The picker's mast hangs from two horizontal rails. At the upper rail, one piece must join the mast to its guide blocks and to the drive belt.

Datum: the rail's centre line, midway between the blocks; u along the rail, v up. The blocks are centred at u ±60, each 61.4 long and 34 high, with four M4 threads on a 26 mm square. The mast lies against the opposite face. It is 80 wide, reaches up to v 25, and has M6 slots at u ±20. A belt anchor sits on the blocks' side, 34 long and 14 high, centred at u −68 with its top at v 37.8. Its two M4 threads are at u −58 and −78, v 30.8.

The belt pulls with up to 280 N either way, 17 mm out from the anchor's seat. The mast pulls away from the rail with up to 100 N. Five are needed a year.

Everything meets on two parallel faces, so a flat plate does the job: 6 mm 6061-T6, laser-cut.

Eight 4.5 mm holes take the guide blocks. Their screws go in from the mast's side, and the nearest are at u ±47, so the 7.6 mm heads clear the mast's edge by 3 mm. Below the blocks the plate narrows to a 70 mm foot. Four 6.6 mm holes there, at v −40 and −75, hold the mast in both of its slots; their heads stay below the blocks.

Only the belt anchor needs height, so a tongue 34 mm wide rises at that end to v 38.8. The belt runs 17 + 3 = 20 mm from the tongue's middle plane, and twists it with 280 x 20 = 5.6 N m. In a 34 x 6 mm strip that is 5,600 / (0.3 x 34 x 36) = 15 MPa.

The model, in build123d:

```python
"""Upper traverse plate."""

import math
from build123d import *

SIDES = (1, -1)  # the two sides of a middle line
BLOCK_HOLES = 26
EAVES = 1770
ROOF_RAIL_Z = EAVES + 20
TRAVERSE_PITCH = 120
SLIDE_T = 6
TRAVERSE_PLATE_W = 170
TRAVERSE_PLATE_HOLES = [(a * 20, v, "v") for a in SIDES for v in (-40, -75)]
BELT_PITCH = 5
BELT_BACK = 1.17
PULLEY_TEETH = 20
PULLEY_R = PULLEY_TEETH * BELT_PITCH / (2 * math.pi)
ANGLE_AXIS = 34.9
BELT_BLOCK = (36, 34, 14)
BELT_BLOCK_Y = -68
BELT_BLOCK_HOLES = 20
BELT_BLOCK_TOP = ROOF_RAIL_Z + 20 + ANGLE_AXIS - PULLEY_R - BELT_BACK


def block_holes(pitch):
    """The screws of two guide blocks: along the rail, across it."""
    return [(a * pitch / 2 + b * BLOCK_HOLES / 2, c * BLOCK_HOLES / 2) for a in SIDES for b in SIDES for c in SIDES]


def outline(points, radius=0):
    with BuildSketch(mode=Mode.PRIVATE) as face:
        with BuildLine():
            Polyline(*points, close=True)
        make_face()
        if radius:
            fillet(face.vertices(), radius)
    drawn = face.sketch.faces()[0]
    return drawn if drawn.normal_at().Z > 0 else -drawn


def plate(shape, thickness, *patterns, windows=()):
    """A flat piece on z = 0. Each pattern is a diameter and its places."""
    with BuildPart() as flat:
        with BuildSketch():
            add(shape)
            for window in windows:
                add(window, mode=Mode.SUBTRACT)
            for d, places in patterns:
                with Locations(*[p[:2] for p in places]):
                    Circle(d / 2, mode=Mode.SUBTRACT)
        extrude(amount=thickness)
    return flat.part


def traverse_plate(shape, *more):
    return plate(shape, SLIDE_T, (4.5, block_holes(TRAVERSE_PITCH)), (6.6, TRAVERSE_PLATE_HOLES), *more)


BELT_BLOCK_SCREWS = [(BELT_BLOCK_Y + a * BELT_BLOCK_HOLES / 2, BELT_BLOCK_TOP - BELT_BLOCK[2] / 2 - ROOF_RAIL_Z) for a in SIDES]

w, tongue, top = TRAVERSE_PLATE_W / 2, BELT_BLOCK_Y + BELT_BLOCK[1] / 2, BELT_BLOCK_TOP - ROOF_RAIL_Z + 1

result = traverse_plate(outline([(-35, -90), (35, -90), (w, -22), (w, 22), (tongue, 22), (tongue, top), (-w, top), (-w, -22)], 3), (4.5, BELT_BLOCK_SCREWS))
```
